- Two varistors, 34 mm square, lie face to face on a common plate inside a surge arrester's plug. This part connects the outer face of the second one to the electrode on the outer face of the first.
- Datum: x from the plug's rear face, y from its middle plane, z from its middle height.
- Varistors: centred on x 28.8, z 0. The face to be covered is at y 6.05 and varies with their thickness. Keep 1.5 mm bare along its edges.
- The first electrode ends in an upright flange, 24 mm wide. Its front face is at x 49.2, and it is flat from y 1.7 to 5.0. All joints are soldered in one reflow.
- Room: a tray that ends at x 51.4, later filled with resin to y 6.9.
- Load: half of a 12.5 kA, 10/350 µs surge, or about 10 kJ/Ω.
- 40,000 a year.

The varistors' thickness varies, so a link of fixed length would either lift off or strain the ceramic. I give this plate a flange of its own that laps the other one and can slide on it until the solder sets.

It is pressed from 0.4 mm copper and tinned. The plate covers 31 mm of the varistor's 34, leaving the bare margin except where the neck crosses it. This neck, 24 mm wide like the other flange, runs on to x 49.45 and turns down with a 0.8 mm inside radius. The flange ends at y 2.0, so the two lap by 3 mm, or 72 mm². Their faces are 0.05 mm apart, for a film of solder.

The 9.6 mm² neck warms by 10,000 × 1.75e-8 / ((9.6e-6)² × 3.45e6) = 0.6 K in a surge. Thicker copper would only use up the resin's cover, which is 0.4 mm over the plate.

The part in build123d (millimetres):

```python
"""Back electrode."""

from build123d import *

WIDTH = 17.5
HALF = WIDTH / 2
BLADE_T = 1
BLADE_R = 0.8
VARISTOR_T = 2
VARISTOR_X = 28.8
FILM = 0.05
PLATE = 31
PLATE_T = 0.4
BRIDGE_W = 24
BRIDGE_X = 49
BRIDGE_LAP = 3
PARTITION = 1
TRAY_END = 51.4
OUTER_Y = (PARTITION + PLATE_T) / 2
CENTRE_Y = OUTER_Y + VARISTOR_T + 2 * FILM + (PLATE_T + BLADE_T) / 2
BACK_Y = 2 * CENTRE_Y - OUTER_Y


def block(x, y, z, mode=Mode.ADD):
    with Locations((sum(x) / 2, sum(y) / 2, sum(z) / 2)):
        return Box(abs(x[1] - x[0]), abs(y[1] - y[0]), abs(z[1] - z[0]), mode=mode)


def both(size):
    return -size, size


def strip(points, t, r):
    """Section of a bent strip from the corners of its middle line."""
    with BuildSketch() as section:
        with BuildLine():
            FilletPolyline(*points, radius=r + t / 2)
        trace(line_width=t)
    return section.sketch


def plate_line(back):
    """The two outer plates are laid on face to face; their flanges lap, whatever the stack's thickness."""
    s, x = (-1, BRIDGE_X + PLATE_T + FILM) if back else (1, BRIDGE_X)
    y = BACK_Y if back else OUTER_Y
    return [(VARISTOR_X - PLATE / 2, y), (x, y), (x, CENTRE_Y + s * BRIDGE_LAP / 2)]


back = True

with BuildPart() as electrode:
    with BuildSketch():
        add(strip(plate_line(back), PLATE_T, BLADE_R))
    extrude(amount=PLATE / 2, both=True)
    for s in (-1, 1):
        block((VARISTOR_X + PLATE / 2, TRAY_END), both(HALF), (s * BRIDGE_W / 2, s * PLATE), Mode.SUBTRACT)

result = electrode.part
```
